- Covers a rope drum on a motor stand that people walk past, and keeps a slack rope from jumping off.
- Datum: drum axis, plate's top face. The drum's flanges are 74 mm across, from 13 to 35 mm up; its clutch rises to 53 mm.
- The rope, 3 mm, leaves 24.5 mm to one side of the axis, 22 mm up, toward a conduit block whose face is 54 mm from the axis.
- An 8 mm inductive sensor comes from the same block, on the axis's line, 32.5 mm up. It reads the rim of the drum's upper flange, which is 5 mm thick and has a flat 4 mm deep.
- The gearhead's four M6 screws stand on a 70 mm circle round the axis; their heads rise 6 mm above the plate.
- Drums stand in a row, 105 mm apart, across the rope's direction. The plate can be tapped.
- It must lift off upward without unwinding the rope.
- Light knocks only; six a year.

Two jobs, one print: a box keeps fingers out and a ring inside it keeps the rope in. Printing in PA12 powder makes both together, with no mould to pay for.

The ring's inside is 76 mm across, 1 mm clear of the flanges, and is open only at the slots for rope and sensor. A 3 mm rope cannot pass that gap, however slack it is. At the upper flange's flat, though, the gap grows to 5 mm, and there a slack rope can still jump off. The ring cannot follow a flat that turns, so the drum's designer is asked to fill it: a plastic piece, 33.5 mm long, 5 mm thick and 4 mm deep at its middle, bonded into the flat, brings the rim back to 74 mm across, and the inductive sensor does not see it. The ring is drawn to suit that full rim; on a drum without the piece, the flat still lets a slack rope out. The ring hangs from the roof and ends 7.5 mm above the plate, below the lower flange and 1.5 mm over the gearhead's screw heads.

The box is 88 mm wide and 58 mm high with 2.5 mm walls, which leaves 2.5 mm over the clutch. It ends 0.5 mm short of the conduit block, which covers the slots in that wall. They are open at the bottom, so the guard lifts straight off.

Two ears take M4 screws. They are offset 10 mm in opposite directions, so the ears of neighbouring guards pass each other in the 17 mm between the boxes.

The part in OpenSCAD (millimetres):

```openscad
// Drum guard. Shuts in drum and rope up to the anchor. Its inner ring keeps a slack rope between the flanges.

$fn = 96;

ROPE_D = 3;
STAND_T = 10;
HUB_Z = 12;
HUB_FLANGE = [58, 8];
LINING_T = 3;
DRUM_D = 46;
DRUM_FLANGE = 74;
DRUM_FLANGE_T = [4, 5];
DRUM_H = 22;
SENSOR = [8, 1, 50];
ANCHOR = [24, 52, 41];
ANCHOR_X = 66;
GUARD_W = 88;
GUARD_H = 58;
GUARD_R = 10;
GUARD_WALL = 2.5;
GUARD_SLOT = [7, 28];
GUARD_EAR = [10, 49, 4];
KEEPER_GAP = 1;
KEEPER_FOOT = 7.5;
EDGE_R = 2;
CLEARANCE = 4.5;  // M4
DRUM_R = (DRUM_D + ROPE_D) / 2;
DRUM_Z = HUB_Z + HUB_FLANGE[1] + LINING_T;
SENSOR_Z = DRUM_Z + DRUM_H - DRUM_FLANGE_T[1] / 2 - STAND_T;  // over the plate
eps = 0.01;

length = GUARD_W / 2 + ANCHOR_X - ANCHOR[0] / 2 - 0.5;
keeper = DRUM_FLANGE / 2 + KEEPER_GAP;

module ring(outside, bore, height) {
    difference() {
        cylinder(d = outside, h = height, $fn = 192);
        translate([0, 0, -eps])
            cylinder(d = bore, h = height + 2 * eps, $fn = 192);
    }
}

// A corner of the guard, rounded at the top
module post() {
    rotate_extrude() {
        square([GUARD_R, GUARD_H - EDGE_R]);
        square([GUARD_R - EDGE_R, GUARD_H]);
        translate([GUARD_R - EDGE_R, GUARD_H - EDGE_R])
            circle(EDGE_R);
    }
}

module shell() {
    difference() {
        hull()
            for (x = [-GUARD_W / 2 + GUARD_R, length - GUARD_W / 2 - GUARD_R],
                 y = [-1, 1] * (GUARD_W / 2 - GUARD_R))
                translate([x, y, 0])
                    post();
        translate([(length - GUARD_W) / 2, 0, -eps])
            linear_extrude(GUARD_H - GUARD_WALL + eps)
                offset(r = GUARD_R - GUARD_WALL)
                    square([length - 2 * GUARD_R, GUARD_W - 2 * GUARD_R], center = true);
    }
}

module ears() {
    linear_extrude(GUARD_EAR[2])
        difference() {
            for (side = [-1, 1])
                hull()
                    for (y = [0, GUARD_EAR[1]])
                        translate([side * GUARD_EAR[0], side * y])
                            circle(d = 10);
            square([GUARD_W, GUARD_W - GUARD_WALL], center = true);
            for (side = [-1, 1])
                translate([side * GUARD_EAR[0], side * GUARD_EAR[1]])
                    circle(d = CLEARANCE);
        }
}

difference() {
    union() {
        shell();
        translate([0, 0, KEEPER_FOOT])
            ring(2 * keeper + 4, 2 * keeper, GUARD_H - GUARD_WALL - KEEPER_FOOT + eps);
        ears();
    }
    // rope slot
    translate([0, DRUM_R - GUARD_SLOT[0] / 2, -eps])
        cube([length, GUARD_SLOT[0], GUARD_SLOT[1] + eps]);
    // sensor slot
    translate([0, -(SENSOR[0] + 1) / 2, -eps])
        cube([length, SENSOR[0] + 1, SENSOR_Z + SENSOR[0] / 2 + 0.5 + eps]);
}
```
